A rover's steering servo must turn the wheel's shaft without taking any side load from it, although the servo's mounting holes let it sit 0.25 mm off the shaft's axis. The datum is the top face of a 21 mm collar on the shaft, from which a tongue 5.5 wide and 3.3 high rises across the full diameter, broken only by a 10 mm central bore; the servo's 20 mm horn faces it from 10.5 above, with three M3 cap heads, 5.5 across and 3 high, pointing down in a row at right angles to the tongue, one on the axis and two at 7 mm from it. Up to 3.5 Nm passes through in both directions over ±90°, in grease and some dust, and eight pieces are needed a year.

Torque has to pass while the two axes stay free to sit apart, which is the work of an Oldham disc. I turn it from 6061, 20 mm across and 10.3 high, so it floats with 0.1 mm at each face and passes no weight to the servo.

Two slots cross at right angles, each 5.6 wide and 3.4 deep. The lower one slides on the collar's tongue, and the upper one slides on the horn's screw heads, so the heads serve as drive pins. They must be smooth and 5.5 across: ISO 4762 allows a knurled head up to 5.68, which would not enter the slot, so knurled ones are first turned down to 5.5. A web of 3.5 mm remains between the slots. At full torque each outer head pushes with 3.5/0.014 = 250 N on a small area, so the disc is hard anodised against wear and greased.

The slots' 0.1 mm of play also leaves room for the coating. It costs up to 0.1/7 rad, about 0.8°, of lost motion at the horn, and 0.1/9.6 rad, about 0.6°, at the tongue, where the slot's ends touch 9.6 mm from the axis. That makes about 1.4° between servo and wheel, which I accept. Both slots run right through, so a plain cutter makes them.

The model, in build123d:

```python
"""Coupler. The greased disc of an Oldham coupling: it slides on the collar's tongue below and on the horn's pins above, so the servo takes torque only.
z = 0 is the disc's underside, 0.1 above the collar's top face; the tongue runs along x."""

from build123d import *

LEAD_IN = 0.5
STEER_BEARING = (15, 35, 15.9)
BRACKET_H = 63
BRACKET_Z = 279
SERVO_Z = BRACKET_Z + BRACKET_H
SERVO_TOWER = 11
HORN_D = 20
HORN_H = 7.5
HORN_Z = SERVO_Z - SERVO_TOWER - 0.1 - HORN_H
COLLAR_H = 18
COLLAR_Z = BRACKET_Z + STEER_BEARING[2]
COUPLER_SLOT = (5.6, 3.4)
COUPLER_PLAY = 0.1
COUPLER_D, COUPLER_Z = HORN_D, COLLAR_Z + COLLAR_H + COUPLER_PLAY
COUPLER_H = HORN_Z - COUPLER_PLAY - COUPLER_Z
FROM_TOP = (Align.CENTER, Align.CENTER, Align.MAX)
ON_BASE = (Align.CENTER, Align.CENTER, Align.MIN)


def half_section(points):
    """The (radius, z) outline of a turned piece."""
    with BuildSketch(Plane.XZ) as section:
        Polygon(*points, align=None)
    return section.sketch


def coupler_outline():
    r, c = COUPLER_D / 2, LEAD_IN
    return [(0, 0), (r - c, 0), (r, c), (r, COUPLER_H - c), (r - c, COUPLER_H), (0, COUPLER_H)]


wide, deep = COUPLER_SLOT
with BuildPart() as coupler:
    revolve(half_section(coupler_outline()), Axis.Z)
    Box(2 * COUPLER_D, wide, deep, align=ON_BASE, mode=Mode.SUBTRACT)
    with Locations((0, 0, COUPLER_H)):
        Box(wide, 2 * COUPLER_D, deep, align=FROM_TOP, mode=Mode.SUBTRACT)

result = coupler.part
```
